Six 4 mm air tubes run down the front of a robot's arm and enter it through a slot. Above, a duct covers them; the last stretch is open and needs a guard. The arm accelerates at 15 m/s² between mould halves, so nothing may snag or chafe.

The arm is 70 mm wide and 45 deep. Datum: middle of its front face, x forward, z = 0 at its lower end, where the wrist begins. The slot is 21 mm wide, from z 82 to 152. The duct starts at z 115, and its front sheet lies 17 mm before the arm. On the +y side the arm has M4 threads 11 mm behind the front, at z 22 and 95.

Make it for 400 robots a year.

The guard carries no load but its own weight, so it is 1.5 mm DC01 sheet, cut by laser and bent twice into a U round the arm. It is tumbled before zinc plating, because the tubes lie against its edges.

The band runs from z 78 to 113. It covers the slot's lower part and ends 2 mm under the duct, and its front lies 17 mm out, in line with the duct's.

Below the band only one side goes on, from y −12 round to the screwed side, down to z 2. That makes an inverted L. The leg carries the lower screw, 73 mm under the upper one, so the guard can't turn about a single screw. The other flange only lies along the arm. The band's top edge runs straight at z 113, because it passes right over the slot. A shallow scallop there, 48 mm wide and 10 deep, would let the gap under the duct grow from 2 mm to as much as 12, and a 4 mm tube could work out through it and snag.

The model, in CadQuery:

```python
"""Cable guard."""

import cadquery as cq

CLEAR = 4.5  # M4
STAGE_W = 70  # the final stage's section, in y
DUCT_T = 1.5
GUARD_SCREWS = [(99, 362), (99, 435)]
DUCT_X = 127
GUARD_Z, GUARD_LEG_Y = (342, 418, 453), -12  # the cable guard's foot, band and top; the edge of its leg


def make_cable_guard():
    """An inverted L: its band wraps round the arm's final stage, under the duct, and covers the lower part of the slot where the air tubes enter. Its top runs straight, so that no tube slips out under the duct.
    The brief's datum lies at x 110, y 0, z 340 here."""
    foot, band, top = GUARD_Z
    inner_y, outer_y = STAGE_W / 2, STAGE_W / 2 + DUCT_T
    inner_x, outer_x = DUCT_X - DUCT_T / 2, DUCT_X + DUCT_T / 2
    inner_r, outer_r = DUCT_T, 2 * DUCT_T

    # Sheet bent round the stage
    guard = (
        cq.Workplane("XY", origin=(0, 0, foot))
        .moveTo(92, outer_y)
        .lineTo(outer_x - outer_r, outer_y)
        .tangentArcPoint((outer_x, outer_y - outer_r), relative=False)
        .lineTo(outer_x, -outer_y + outer_r)
        .tangentArcPoint((outer_x - outer_r, -outer_y), relative=False)
        .lineTo(90, -outer_y)
        .lineTo(90, -inner_y)
        .lineTo(inner_x - inner_r, -inner_y)
        .tangentArcPoint((inner_x, -inner_y + inner_r), relative=False)
        .lineTo(inner_x, inner_y - inner_r)
        .tangentArcPoint((inner_x - inner_r, inner_y), relative=False)
        .lineTo(92, inner_y)
        .close()
        .extrude(top - foot)
    )

    # Room beside the leg, below the band
    y0, z0 = -2 * outer_y, foot - 10
    notch = (
        cq.Workplane("XY")
        .box(DUCT_X + 2 - 80, GUARD_LEG_Y - y0, band - z0, centered=False)
        .edges("|X")
        .fillet(2)
        .translate((80, y0, z0))
    )

    # Clearance holes
    holes = (
        cq.Workplane("XZ", origin=(0, outer_y, 0))
        .pushPoints(GUARD_SCREWS)
        .circle(CLEAR / 2)
        .extrude(DUCT_T)
    )
    return guard.cut(notch).cut(holes)


result = make_cable_guard()
```
